Each shoulder of a car-styled toy robot is a hollow pod with a tyre under it. This part is the pod's outer half, styled as the car's front wing.

Interfaces, from the shoulder axis and the toy's middle plane:
- The inner half meets it on a flat seam 41.1 mm out and carries the arm.
- That half has two sockets, 4.1 across and 0.8 deep: one 11 forward and 6.5 up, one 11 back and 8 up. A 2 mm tapping screw comes through each, with its tip 46.8 out.
- The tyre is 30 mm across, from 41.6 to 60.2 out, with its axis 14 below the shoulder. It is fixed to the arm and must not be squeezed.
- The upper arm comes out below the tyre's axis.
- The toy must stay within 60.5 mm of its middle plane.
- Expect knocks and drops. 100,000 a year.

Since the inner half carries the arm, this half is a cover, and two screws are enough. Posts meet the sockets with 4 mm spigots, which set the two halves flush. The screws bite in holes that run to 50.5 mm out, past their tips.

The wheel arch shapes the rest. It is bored to 30.5 mm, so the tyre has at least a quarter of a millimetre all round and is not squeezed. The arch lip has a radius of about 20 mm and reaches as far out as the tyre, 60.2 mm. Below, the pod is cut away, and the tyre and upper arm show.

The part is moulded in ABS, 1.3 mm thick, and draws straight outward from the seam. The raised panel, three ribs and three steps that make it a car's wing stand 0.5 to 1.1 mm proud and run along that draw.

CAD program (build123d, mm):

```python
"""Left pod outer. x runs outward from the toy's middle plane, -y is forward, and z is up, with the shoulder axis at y = 0, z = 139."""

from functools import cache
from math import atan2, copysign, cos, degrees, hypot, radians, sin, sqrt, tan
from build123d import *

WALL, DRAFT, PLAY, LEAD_IN = 1.3, 1.5, 0.2, 0.3
SKIN = 0
OUTER = 1
INNER = -1
SHUT_OFF = 3  # the lean of an opening's edges, along which the halves of its mould shut on each other
PILOT, CLEAR, BOSS, WELL, WELL_BOSS = 1.6, 2.3, 4.4, 4.4, 6.8
SPIGOT, SEAT = 0.8, 2.3  # a boss enters its socket by SPIGOT; the head bears SEAT from the seam
SOCKET_D = BOSS - 0.3
SHOULDER_Z = 139
TYRE_D = 30
POD_X = 41.1
ARM_X = 43.3
SHOULDER_TYRE_Z = 125
HUB_SEAT = 37
POD_SCREWS, LUG_SCREWS = [(-11, 145.5), (11, 147)], [(-4.5, 125.4), (4.5, 125.4)]
LUG_WIDE = 14.8
LUG_THICK = 8
LUG_FACE = ARM_X - LUG_THICK / 2
LUG_SEAT = LUG_FACE - 1.4
COLLAR_D = 15.3
COLLAR_X = 32.2
HUB_D = 8


def spot(axis, u, v, w):
    """The point (u, v) of a view along axis, at w on that axis."""
    return Vector({"x": (w, u, v), "y": (u, w, v), "z": (u, v, w)}[axis])


def oblong(u0, u1, v0, v1, r=0):
    return [(u0, v0, r), (u1, v0, r), (u1, v1, r), (u0, v1, r)]


def polar(r, angle, about=(0, 0)):
    return about[0] + r * cos(radians(angle)), about[1] + r * sin(radians(angle))


def bearing(a, b):
    return degrees(atan2(b[1] - a[1], b[0] - a[0]))


def turned(point, angle, about=(0, 0)):
    return (*polar(hypot(point[0] - about[0], point[1] - about[1]), bearing(about, point) + angle, about), *point[2:])


def anticlockwise(points):
    return points if sum(a[0] * b[1] - a[1] * b[0] for a, b in zip(points, points[1:] + points[:1])) > 0 else points[::-1]


def outline(points, axis, w, grow=0):
    """A closed wire through points (u, v) or (u, v, corner radius), grown outward."""
    points, corners, edges = anticlockwise(points), [], []
    for before, here, after in zip(points[-1:] + points[:-1], points, points[1:] + points[:1]):
        way = bearing(before, here)
        turn = (bearing(here, after) - way + 180) % 360 - 180
        tip = polar(grow / cos(radians(turn / 2)), way - 90 + turn / 2, here)
        r = max(here[2] + grow * copysign(1, turn), 0.1) if here[2:] and here[2] else 0
        run = r * tan(radians(abs(turn) / 2))
        corners.append((spot(axis, *polar(-run, way, tip), w), spot(axis, *polar(1, way), 0),
                        spot(axis, *polar(run, way + turn, tip), w)))
    for (start, way, end), following in zip(corners, corners[1:] + corners[:1]):
        if (end - start).length > 1e-6:
            edges.append(Edge.make_tangent_arc(start, way, end))
        edges.append(Edge.make_line(end, following[0]))
    return Wire(edges)


def prism(axis, points, a, b, draft=0, grow=0):
    """An outline drawn out from a to b, leaning in by draft."""
    base = outline(points, axis, a, grow)
    if not draft:
        return Solid.extrude(Face(base), spot(axis, 0, 0, b - a))
    return Solid.make_loft([base, outline(points, axis, b, grow - abs(b - a) * tan(radians(draft)))], ruled=True)


def peg(axis, at, d, a, b, draft=0):
    """A round of diameter d at a that runs to b, leaning in by draft."""
    plane = Plane(spot(axis, *at, a), spot(axis, 0.6, 0.8, 0), spot(axis, 0, 0, b - a))
    if not draft:
        return Solid.make_cylinder(d / 2, abs(b - a), plane)
    return Solid.make_cone(d / 2, d / 2 - abs(b - a) * tan(radians(draft)), abs(b - a), plane)


def lathe(axis, at, profile):
    """A profile of (r, w) or (r, w, corner radius) turned about an axis through at."""
    plane = Plane(spot(axis, *at, 0), spot(axis, 0.6, 0.8, 0), spot(axis, 0.6, 0.8, 0).cross(spot(axis, 0, 0, 1)))
    return Solid.revolve(plane * Face(outline(profile, "z", 0)), 360, Axis(plane.origin, spot(axis, 0, 0, 1)))


def faired(rows, count):
    """Rows at even steps on curves that pass through the given ones without overshoot."""
    steps = [hypot(b[0] - a[0], max(abs(v - u) for u, v in zip(a[1:4], b[1:4]))) for a, b in zip(rows, rows[1:])]
    rates = [[(v - u) / h for u, v in zip(a, b)] for a, b, h in zip(rows, rows[1:], steps)]
    slopes = [rates[0], *([2 * p * q / (p + q) if p * q > 0 else 0 for p, q in zip(a, b)] for a, b in zip(rates, rates[1:])), rates[-1]]
    out = []
    for i in range(count):
        s, k = i * sum(steps) / (count - 1), 0
        while k < len(steps) - 1 and s > steps[k]:
            s, k = s - steps[k], k + 1
        t, h = s / steps[k], steps[k]
        out.append([(1 + 2 * t) * (1 - t) ** 2 * a + t * (1 - t) ** 2 * h * p + t * t * (3 - 2 * t) * b + t * t * (t - 1) * h * q
                    for a, b, p, q in zip(rows[k], rows[k + 1], slopes[k], slopes[k + 1])])
    return out


def swell(axis, side, seam, rows, depth=SKIN, shut=(True, True), ridge=0, count=13):
    """One half of a flowing body, pulled toward side along axis; it reaches a little past its seam, seam(z).
    Rows: z, its crown on that axis, its two edges across, fullness (0.55 an ellipse, 1.3 nearly square).
    shut: whether bottom and top have a wall. ridge: the slope on each side of a crease along the crown."""
    ends = [row[0] + way * depth * closed for row, way, closed in zip((rows[0], rows[-1]), (1, -1), shut)]
    fine = faired([(z, side * crown, -w0, w1, full) for z, crown, w0, w1, full in rows], 160)
    if depth:
        rolled = lambda z, i: copysign(1, depth) * min(copysign(1, depth) * r[i] - sqrt(depth ** 2 - (r[0] - z) ** 2)
                                                       for r in fine if abs(r[0] - z) < abs(depth))
        stretch = lambda z: ends[0] + (z - rows[0][0]) * (ends[1] - ends[0] - 0.02) / (rows[-1][0] - rows[0][0]) + 0.01
        fine = [(stretch(r[0]), *(rolled(stretch(r[0]), i) for i in (1, 2, 3)), r[4]) for r in fine[:-4:4] + fine[-1:]]
    laid, wires, past = faired(fine, count), [], 0.6
    for k, (z, crown, w0, w1, full) in enumerate(laid):
        a, b = laid[max(k - 1, 0)], laid[min(k + 1, count - 1)]
        high, middle, half = max(crown - side * seam(z), 0.5), (w1 - w0) / 2, max((w1 + w0) / 2, 0.5)
        lean = min(tan(radians(2)) * min(hypot(1, max(abs(b[2] - a[2]), abs(b[3] - a[3])) / (b[0] - a[0])), 4), 0.4 * half / high)
        rim, top, deep = Vector(-past, half + lean * past), Vector(high, 0), high - ridge * half
        corner = Vector(deep, half - lean * deep)
        poles = [rim, rim + (corner - rim) * 0.75 * full, corner + ((rim + top) / 2 - corner) * max(1 - full, 0),
                 top + (corner - top) * 0.75 * full, top]
        curves = [[spot(axis, middle + way * q, z, seam(z) + side * p) for p, q, _ in poles[::way]] for way in (1, -1)]
        wires.append(Wire([*(Edge.make_bezier(*c) for c in curves), Edge.make_line(curves[1][-1], curves[0][0])]))
    body = Solid.make_loft(wires)
    for z, way, closed in zip(ends, (1, -1), shut):
        lean = tan(radians(DRAFT if closed else SHUT_OFF))
        body = body.split(Plane(spot(axis, 0, z + way * 0.1, seam(z)), z_dir=spot(axis, 0, way, -side * lean)))
    return body.solid()


def common(body, *tools):
    """What body shares with each of the tools."""
    return [solid for tool in tools for solid in body.intersect(tool).solids()]


def without(bodies, tools):
    return (bodies[0].fuse(*bodies[1:]) if bodies[1:] else bodies[0]).cut(*tools).solids()


def seam_plane(axis, side, at=0):
    return Plane(spot(axis, 0, 0, at), z_dir=spot(axis, 0, 0, side))


def leaning(body, at, out, pull, angle=SHUT_OFF):
    """The body up to a face through at, which looks toward out and leans in along pull."""
    return body.split(Plane(at, z_dir=-Vector(out) - Vector(pull) * tan(radians(angle))))


def bosses(axis, places, face, way, d=BOSS):
    """Posts that start at face and run into the wall."""
    return [peg(axis, at, d, face, face + way * 40, -0.5) for at in places]


def spigots(axis, places, face, way):
    r, tip = BOSS / 2 - PLAY, face - way * SPIGOT
    return [lathe(axis, at, [(0, face + way * 0.5), (r, face + way * 0.5), (r, tip + way * LEAD_IN), (r - LEAD_IN, tip), (0, tip)])
            for at in places]


def sockets(axis, places, face, way):
    """Each takes a spigot, and lets its screw through."""
    return [*(peg(axis, at, SOCKET_D, face - way, face + way * SPIGOT) for at in places),
            *(peg(axis, at, CLEAR, face, face + way * 4.5) for at in places)]


def pilots(axis, places, face, end):
    return [peg(axis, at, PILOT + 0.06, face, end, 0.55) for at in places]


def wells(axis, places, seat, way, grow=0):
    """Room for a screw's head and its driver."""
    return [peg(axis, at, WELL + 2 * grow, seat - way * grow, seat + way * 40, -0.7) for at in places]


def screw_holes(axis, places, face, way):
    """The socket for the other half's boss, the screw's hole and its well."""
    return sockets(axis, places, face, way) + wells(axis, places, face + way * SEAT, way)


def halved(rows, side):
    return [(z, x1 if side == OUTER else x0, y0, y1, full) for z, x0, x1, y0, y1, full in rows]


POD = [(128.2, 34.9, 57.2, -21, 20.5, 1.15), (137, 34.2, 56.6, -21.3, 21, 1.15), (143, 33.6, 55.4, -20, 20.6, 1.15),
       (149.5, 32.8, 53, -16.2, 19.4, 1.15),
       (153.8, 33, 50.2, -10, 18, 1.15), (156.1, 34, 48.2, -3, 16.6, 1.1), (157.6, 36.4, 45.6, 6.5, 14, 1)]
ARM_CAP_Z = 121


@cache
def pod_bodies(side, depth):
    bodies = [swell("x", side, lambda z: POD_X, halved(POD, side), depth, count=15)]
    if side == OUTER:
        if depth > SKIN:  # the floor rises inside, since the mould shuts off in line with it across the wheel arch
            bodies = [leaning(*bodies, (POD_X, 0, POD[0][0] + 0.11 + depth), (0, 0, -1), (1, 0, 0))]
        arch = lathe("x", (0, SHOULDER_TYRE_Z),
                     [(0, 50), (20.4 - depth, 50), (20 - depth, 56.4 - depth / 2, 4), (17 - depth / 2, 60.2 - depth, 2),
                      (0, 60.2 - depth)])
        return bodies + [arch.split(Plane((54, 0, POD[0][0] + 1.1 + depth), z_dir=(-0.14, 0, 1))).split(Plane((60.2 - depth, 0, 131),
                z_dir=(-1, 0, -0.17)))]
    drum = peg("x", (0, SHOULDER_TYRE_Z), 28 - 2 * depth, POD_X + 0.6, 36.4 + depth, 2)
    drum = drum.split(Plane((POD_X, 0, ARM_CAP_Z + 0.2 + depth), z_dir=(0.03, 0, 1)))
    return bodies + [drum]


def hub_key(grow=0):
    """The end of the detent hub: a round with two flats."""
    return common(peg("x", (0, 0), HUB_D - 0.1 + 2 * grow, COLLAR_X - 1, 35.5, 0.7),
                  prism("x", oblong(-2.6, 2.6, -6, 6), COLLAR_X - 1.5, 37, 0.7, grow))[0]


def wheel_arch():
    return peg("x", (0, SHOULDER_TYRE_Z), TYRE_D + 0.5, POD_X - 1, 62, -0.7)


def lug_way():
    return prism("x", oblong(-LUG_WIDE / 2, LUG_WIDE / 2, ARM_CAP_Z - 1, SHOULDER_TYRE_Z), LUG_FACE, POD_X + 1, -1, PLAY)


@cache
def pod_half(side):
    """A car's wing with a raised panel, three ribs and three steps. The inner half is keyed to the hub and carries the arm."""
    seam, axle = lambda z: POD_X, (0, SHOULDER_TYRE_Z)
    skin = lambda rise: swell("x", side, seam, halved(POD, side), -rise, count=15)
    panel = prism("y", [(37.2, 135.6), (POD_X, 135.3), (48.4, 135.6, 0.5), (49.2, 148, 2), (POD_X, 149.6), (36.8, 149.2, 0.6)], -25, -8)
    ribs = [prism("y", [(38.6, z - 0.5), (POD_X, z - 0.65), (47.4, z - 0.5), (47.4, z + 0.5), (POD_X, z + 0.65), (38.6, z + 0.5)], -25,
                  -8) for z in (137.6, 139.8, 142)]
    steps = [prism("x", oblong(y - 1.2, y + 1.2, 148.5, 160), POD_X - side, POD_X + side * 16, 1) for y in (-3, 2, 7)]
    details = common(skin(0.5), panel, *steps) + common(skin(1.1), *ribs)
    if side == OUTER:
        posts = bosses("x", POD_SCREWS, POD_X, OUTER)
        holes = [wheel_arch(), *pilots("x", POD_SCREWS, POD_X - 1, 50.5)]
    else:
        details += [peg("x", (0, SHOULDER_Z), COLLAR_D, 35.2, COLLAR_X + 0.2, 2)]
        details += [prism("x", [turned((y, SHOULDER_TYRE_Z + z), a, axle) for y, z, _ in oblong(-14.4, -13, -0.5, 0.5)], POD_X + 0.5,
                          38.2) for a in (-8, 0, 8)]
        posts = bosses("x", POD_SCREWS, POD_X, INNER, WELL_BOSS) + bosses("x", LUG_SCREWS, LUG_FACE, INNER, WELL_BOSS)
        posts += [peg("x", (0, SHOULDER_Z), 10.6, HUB_SEAT, 30, -1)]
        # The arm's lug lies on two ribs, which lead its side loads to the hub
        posts += [prism("x", oblong(y - 0.75, y + 0.75, z, SHOULDER_Z + 2), LUG_FACE, 30, -0.55) for y, z in LUG_SCREWS]
        holes = screw_holes("x", POD_SCREWS, POD_X, INNER) + wells("x", LUG_SCREWS, LUG_SEAT, INNER)
        holes += [peg("x", at, CLEAR, POD_X, LUG_SEAT - 1) for at in LUG_SCREWS]
        holes += [Pos(0, 0, SHOULDER_Z) * hub_key(0.05), peg("x", (0, SHOULDER_Z), CLEAR, 35, 38)]
    with BuildPart() as part:
        add(pod_bodies(side, SKIN))
        add(details)
        add(without(pod_bodies(side, WALL), posts), mode=Mode.SUBTRACT)
        split(bisect_by=seam_plane("x", side, POD_X))
        if side == INNER:
            add(lug_way(), mode=Mode.SUBTRACT)
        add(spigots("x", POD_SCREWS, POD_X, OUTER) if side == OUTER else spigots("x", LUG_SCREWS, LUG_FACE, INNER))
        add(holes, mode=Mode.SUBTRACT)
    return part.part


result = pod_half(OUTER)
```
